Datum, in mm: across from the cover's seam edge; up from the drive's lower end.

- Marks the eleven power terminals on a servo drive. They stand 5 apart, the first at 132.5.
- The seam edge is at 0 above 113. Below that it slants out to 8 at 109. The cover ends at 190.
- Terminal opening: from 129 to 186 up, starting 9.3 across.
- Serial socket's opening: from 117.3 to 126.7 up, starting 7.25 across, with a latch slot from 119.5 to 124.5 that starts at 4.75. Its corners are rounded 0.5.
- Plugs go in and out past the strip, and the cover comes off at the seam.
- Must stay legible for the drive's life, as wrong wiring destroys it.
- 20,000 a year.

Each mark must stand right beside its terminal, so the strip runs the full length of the terminal opening and stops 0.5 mm short of it. On the other side it keeps 0.3 mm from the seam, where the covers slide apart. That gives a band 8.5 mm wide for the print.

The serial socket cuts into the band. I step the edge back to 4.3 mm across there, with slanted sides, so the film stays at least 0.3 mm clear of the opening and its latch slot. A plug's latch then can't lift it. The lower end follows the slant of the seam, where the gap narrows to 0.24 mm at the lowest corner.

I use self-adhesive polyester film, 0.2 mm thick, because it stays flat and keeps its print when rubbed. A steel-rule die cuts this outline as easily as a plain rectangle. All corners have a 0.5 mm radius.

The model, in OpenSCAD:

```openscad
// Pole strip. The seam edge above 113 is at x = 18, so x is 18 more than the
// brief's "across"; y is up from the drive's lower end, and z = 0 is the glued face.

$fn = 96;

FILM = 0.2;
HEIGHT = 190;
SEAM = 26;
SEAM_JOG = 18;
JOG_Y = [109, 113];
CORNER_R = 0.5;

POLE_STRIP = [
    [SEAM_JOG + 0.3, JOG_Y[1] + 0.3],
    [SEAM + 0.5, JOG_Y[0]],
    [SEAM + 0.5, 116.5],
    [22.3, 118.5],
    [22.3, 125.5],
    [26.8, 128],
    [26.8, HEIGHT - 0.5],
    [SEAM_JOG + 0.3, HEIGHT - 0.5]
];

// A face through (x, y) corners, with every corner, outer and inner, rounded to r.
module outline(points, r) {
    offset(r = -r) offset(delta = r)
        offset(r = r) offset(delta = -r)
            polygon(points);
}

linear_extrude(height = FILM)
    outline(POLE_STRIP, CORNER_R);
```
